A robot's hand swings in a fork: a reducer carries it on one side, a small bearing on the other. This part holds that bearing and lets the hand's motor leads through. Dimensions in mm, from the fork's outer face, inward.

- Fork cheek: 10.5 thick; bore 38, with a recess 44 across and 2.5 deep at the outer face.
- A cover plate with a 29 mm hole is screwed over the outer face.
- Bearing: 25 × 37 × 7, between depths 12 and 19. Its inner ring is pressed on; a spring washer pushes it outward.
- Two plugs of about 10 × 7, with their wires, must pass one after the other.
- Radial load 480 N.
- The hand's side face turns at depth 12.
- A cable bracket on the hand reaches out through this part, to 1 mm beyond the outer face. As the hand turns, it sweeps a circle 19.9 across. The plugs are drawn through before the part goes on over the bracket.

The cover plate is there anyway, so I let it hold the journal. A rim 43.6 mm across and 2.5 mm thick fills the recess and stops it going inward; the plate stops it coming out against the spring washer. No screws or threads are needed in a cheek with little room.

It is turned from 6061-T6, with pilot and bearing seat in one chucking. The 38 mm pilot ends flush with the cheek's inner face. From there a shoulder only 28.4 mm across runs on to the bearing and touches its inner ring alone.

The bore is 22 mm. A 10 × 7 mm plug measures 12.2 mm across its corners, so it passes beside the first plug's wires. The hand's cable bracket then turns in the bore with (22 - 19.9) / 2 = 1 mm to spare. Outside, the bore opens to 28 mm to spare the leads. The wall under the seat is 1.5 mm, and the load presses there with 480 / (25 × 7) = 2.7 MPa.

CAD program (build123d, mm):

```python
"""Journal for the hand's bearing. z = 0 is the fork's outer face, and inward is -Z."""

import math
from collections import namedtuple
from build123d import *

SLIP = 0.03  # play of a pilot, taken off the shaft
SHAFT_GRIP = 0.006  # a bearing's inner ring is pressed on a k5 seat; its outer ring slides into an H7 bore
LEAD = 0.5  # lead-in chamfer
PITCH = {2.5: 0.45, 3: 0.5, 4: 0.7, 5: 0.8, 6: 1, 8: 1, 10: 1.5, 12: 1, 20: 1.5, 24: 1.5}


def facing(point, out):
    return Location(Plane(origin=point, z_dir=out))


def broken(profile):
    """The corners of a half section (r, z, chamfer), with the chamfers worked in."""
    points = []
    for before, corner, after in zip([profile[-1], *profile], profile, [*profile[1:], profile[0]]):
        r, z = corner[:2]
        steps = [(other, corner[2] / math.dist(other[:2], (r, z))) for other in (before, after)] if len(corner) > 2 else [(corner, 0)]
        points += [(r + (other[0] - r) * k, z + (other[1] - z) * k) for other, k in steps]
    return points


def half_section(profile):
    return Face(Wire.make_polygon([(r, 0, z) for r, z in broken(profile)]))


def cutters(cuts):
    """What the cuts take away. A tapped hole is drilled three pitches deeper than its thread."""
    solids = []
    for kind, points, out, d, depth in cuts:
        r = d / 2
        shape = [(0, 0), (r, 0), (r, -depth), (0, -depth)]
        if kind == "tap":
            core, end = (d - PITCH[d]) / 2, depth + 3 * PITCH[d]
            shape = [(0, 0), (r, 0), (r, -depth), (core, -depth), (core, -end), (0, -end - 0.36 * core)]
        if kind == "ream":
            shape = [(0, 0), (r, 0), (r, -depth - 0.3), (r - 0.1, -depth - 0.3), (r - 0.1, -depth - 1), (0, -depth - 1 - 0.36 * (r - 0.1))]
        if kind == "bore":
            shape = [(0, 0), (r + LEAD, 0), (r, -LEAD), (r, -depth), (0, -depth)]
        tool = Solid.revolve(half_section(shape), 360, Axis.Z)
        solids += [facing(p, out) * tool for p in points]
    return solids


JOURNAL_SEAT = (38, 44, 2.5)
Turned = namedtuple("Turned", "profile cuts", defaults=[()])  # half section (r, z, chamfer) about Z, and the holes that follow


def pilot(d, play=SLIP):
    return (d - play) / 2


def tight_shaft(d):
    return (d + SHAFT_GRIP) / 2


A5_JOURNAL = Turned([(11, -19, LEAD), (tight_shaft(25), -19, LEAD), (tight_shaft(25), -12), (14.2, -12), (14.2, -10.5), (pilot(JOURNAL_SEAT[0]), -10.5, LEAD),
                     (pilot(JOURNAL_SEAT[0]), -JOURNAL_SEAT[2]), (pilot(JOURNAL_SEAT[1], 0.4), -JOURNAL_SEAT[2], 0.3), (pilot(JOURNAL_SEAT[1], 0.4), 0, 0.3), (14, 0), (11, -5)])
piece = A5_JOURNAL

with BuildPart() as part:
    revolve(half_section(piece.profile), Axis.Z)
    if piece.cuts:
        add(cutters(piece.cuts), mode=Mode.SUBTRACT)

result = part.part
```
